A tube of stainless steel 316, ground to 10 mm outside, turns at up to 35 rpm in the rear cap of an underwater joint. It needs guiding right beside its shaft seal, so that the seal runs centred.

Measured from the step in the cap: forward of it is a 12.46 mm bore, 2 mm long, and a turning hub begins 0.3 mm beyond its end. Behind the step is a 14.96 mm pocket. The seal's flat back must stand 1 mm behind the step and be supported there.

Water at 30 bar (45 at proof) pushes the seal forward with 294 N, or 441 N. The tube's side load is small, just its own weight and a cable's. The part sits on the dry side and gets no regular lubrication. It goes in from the rear by hand. We use 300 a year.

Running unlubricated on a ground stainless tube at 35 rpm suits acetal, which also can't score the seal track. Bore and seat are turned in one chucking, so they share an axis.

The bush is a 12.42 mm sleeve with a flange 14.8 mm across and 1 mm thick. The flange fills the space between step and seal, and takes the water's push. Its 41 mm² or so of contact on the step sees 294/41 = 7 MPa, and 11 at proof, which acetal bears easily.

The bore is 10.1 mm. That lets the tube turn freely, yet leaves only 0.05 mm a side behind the seal when centred, too little for the PTFE to creep into.

Total length is 3 mm, so the sleeve ends level with the cap's bore and keeps clear of the turning hub. Chamfers of 0.3 mm lead it into the cap and over the tube.

The model, in FreeCAD:

```python
"""Guide bush. Carries the rear end of the tube. Its flange backs the rear seal.

Z = 0 is the sleeve's front end, 2 mm forward of the step in the cap, and +Z points to the rear.
"""

import FreeCAD as App
import Part
from FreeCAD import Vector

SLIP = 0.04
COAT = 0.04  # what hard anodising takes off the diameter of the cap's bore
EDGE, LEAD = 0.2, 0.3  # broken edge, lead-in chamfer
REAR_SEAL = (10, 15, 3.6)
GUIDE_D, GUIDE_L, GUIDE_FLANGE_T, GUIDE_PLAY = 12.5, 3, 1, 0.1  # the bush that centres the tube in the rear seal
TAIL_D = REAR_SEAL[0]
GUIDE = ([(GUIDE_D - SLIP - COAT - 2 * LEAD, 0), (GUIDE_D - SLIP - COAT, LEAD),
          (GUIDE_D - SLIP - COAT, GUIDE_L - GUIDE_FLANGE_T), (REAR_SEAL[1] - EDGE, GUIDE_L - GUIDE_FLANGE_T),
          (REAR_SEAL[1] - EDGE, GUIDE_L)],
         [(TAIL_D + GUIDE_PLAY + 2 * LEAD, 0), (TAIL_D + GUIDE_PLAY, LEAD), (TAIL_D + GUIDE_PLAY, GUIDE_L)])


def half_section(outside, inside):
    """The face that a turned piece is revolved from."""
    points = [Vector(d / 2, 0, z) for d, z in outside + inside[::-1]]
    return Part.Face(Part.makePolygon(points + points[:1]))


bush = half_section(*GUIDE).revolve(Vector(0, 0, 0), Vector(0, 0, 1), 360)

result = bush
Part.show(result)
```
